Third idler of a micro servo: it takes the drive from gear B and turns the output gear. Heights are from its underside, along its axis.

- Turns on a fixed steel pin, 1.0 across.
- Driven at 6.0 centres by an acetal pinion: 10 teeth, module 0.25, 25°, shift +0.45, teeth up to 2.02. Ratio 38:10.
- Drives, also at 6.0 centres, an acetal wheel: 23 teeth, module 0.4, 25°, shift -0.15, from 2.15 to 5.95. Ratio 23:7.
- Axial room from -0.06 to 6.08, with 0.06 float wanted at each face.
- Housing radius 5.1 round the lower wheel and 2.2 round the top.
- At stall it carries 40 mN·m and its upper teeth push with 30 N.
- Greased, -10 to +50 °C. One per servo, 300,000 a year.

The 30 N on seven small teeth decides the material. I estimate 46 MPa of bending at their roots, before the notch effect. Moist glass-filled nylon bears about 100 MPa, or 60 across a weld line, so it keeps a margin that plain nylon wouldn't. Nylon runs well on acetal, but the glass fibres wear both acetal neighbours faster than plain nylon would, so the teeth need their grease.

The wheel has 38 teeth and a 1.9 mm face, and measures 9.78 mm across, which clears the housing by 0.2. The pinion is 3.68 mm across. Its roots are full rounds, and 0.54 mm of material remains between them and the bore.

The bore is 1.03 mm: 0.03 of play keeps lash low, but needs a lapped core pin. A 1.9 mm ring stands 0.06 above the pinion, so only the ring rubs on the cover. Three gates under the wheel fill it evenly, sunk 0.2 mm so that their pips can't catch the gear below.

CAD program (CadQuery, mm):

```python
"""Gear C."""

import math
import cadquery as cq

STAGE_3 = (0.25, 10, 38, 0.45, (0.9, 0.85), (1.0, 0.75))
STAGE_4 = (0.4, 7, 23, 0.15, (0.95, 0.85), (0.85, 0.75))
PRESSURE_ANGLE, BACKLASH = 25, 0.1  # each gear gives half the backlash, in modules
Z_DECK = 12.0
PAD_H = 0.26
FLOAT, SHAFT_FLOAT = 0.06, 0.07  # at each face on the gear pin, and on the sensor shaft
WHEEL_GAP, OUT_GAP, RING_D, THRUST_H = 0.38, 0.25, 1.9, 0.06
A_FACE, B_FACE, C_FACE, OUT_FACE = 0.6, 0.8, 1.9, 3.8
Z_A = Z_DECK + PAD_H + FLOAT
Z_B = Z_A + A_FACE + WHEEL_GAP
Z_C = Z_B + B_FACE + WHEEL_GAP
Z_OUT = Z_C + C_FACE + OUT_GAP
Z_THRUST = Z_OUT + OUT_FACE + THRUST_H + SHAFT_FLOAT
BEARING_PLAY = 0.03
GATE_RING_R = 2.6
DIMPLE_D = 1.1
DIMPLE_DEPTH = 0.2
PIN_D = 1.0
PIN_CHAMFER = 0.1


def polar(radius, degrees):
    return radius * math.cos(math.radians(degrees)), radius * math.sin(math.radians(degrees))


def spur(module, teeth, shift, addendum, depth):
    """Involute teeth with full round roots that run smoothly into the flanks; one tooth points along +x."""
    alpha, pitch = math.radians(PRESSURE_ANGLE), 360 / teeth
    pitch_r = module * teeth / 2
    base_r, tip_r = pitch_r * math.cos(alpha), pitch_r + module * (shift + addendum)
    foot_r = max(base_r, pitch_r + module * (shift - depth))
    thickness = module * (math.pi / 2 + 2 * shift * math.tan(alpha) - BACKLASH / 2)

    def half_angle(radius):
        beta = math.acos(base_r / radius)
        return math.degrees(thickness / 2 / pitch_r + math.tan(alpha) - alpha - math.tan(beta) + beta)

    half_gap = math.radians(pitch / 2 - half_angle(foot_r))
    lean = half_gap + math.acos(base_r / foot_r)
    root_r = foot_r * (math.cos(half_gap) - math.sin(half_gap) * (1 - math.sin(lean)) / math.cos(lean))
    flank = [(r, half_angle(r)) for r in (foot_r, (foot_r + tip_r) / 2, tip_r)]
    outline = cq.Workplane("XY").moveTo(*polar(foot_r, -flank[0][1]))
    for at in (n * pitch for n in range(teeth)):
        rise, fall = ([polar(r, at + side * half) for r, half in flank] for side in (-1, 1))
        outline = (
            outline.threePointArc(rise[1], rise[2])
            .threePointArc(polar(tip_r, at), fall[2])
            .threePointArc(fall[1], fall[0])
            .threePointArc(polar(root_r, at + pitch / 2), polar(foot_r, at + pitch - flank[0][1]))
        )
    return outline.close()


def pinion(stage):
    module, teeth, _, shift, heights, _ = stage
    return spur(module, teeth, shift, *heights)


def wheel(stage):
    module, _, teeth, shift, _, heights = stage
    return spur(module, teeth, -shift, *heights)


def gate_dimples(radius):
    """Three dimples in a wheel's underside, which keep the gates' pips off the next wheel."""
    dimple = cq.Solid.makeCone(DIMPLE_D / 2, DIMPLE_D / 2 - DIMPLE_DEPTH / 2, DIMPLE_DEPTH)
    return cq.Workplane("XY").polarArray(radius, 0, 360, 3).eachpoint(lambda loc: dimple.moved(loc))


driven = STAGE_3
face = C_FACE
driving = STAGE_4
height = Z_THRUST - FLOAT - Z_C
axle_d = PIN_D

# A wheel of one stage under the pinion of the next, loose on its axle
bore_r = (axle_d + BEARING_PLAY) / 2
result = (
    wheel(driven)
    .extrude(face)
    .union(pinion(driving).extrude(height - THRUST_H - face).translate((0, 0, face)))
    .union(cq.Workplane("XY").circle(RING_D / 2).extrude(height))
    .cut(cq.Workplane("XY").circle(bore_r).extrude(height))
    .edges(cq.selectors.NearestToPointSelector((0, 0, 0)))
    .chamfer(PIN_CHAMFER)
    .cut(gate_dimples(GATE_RING_R))
)
```
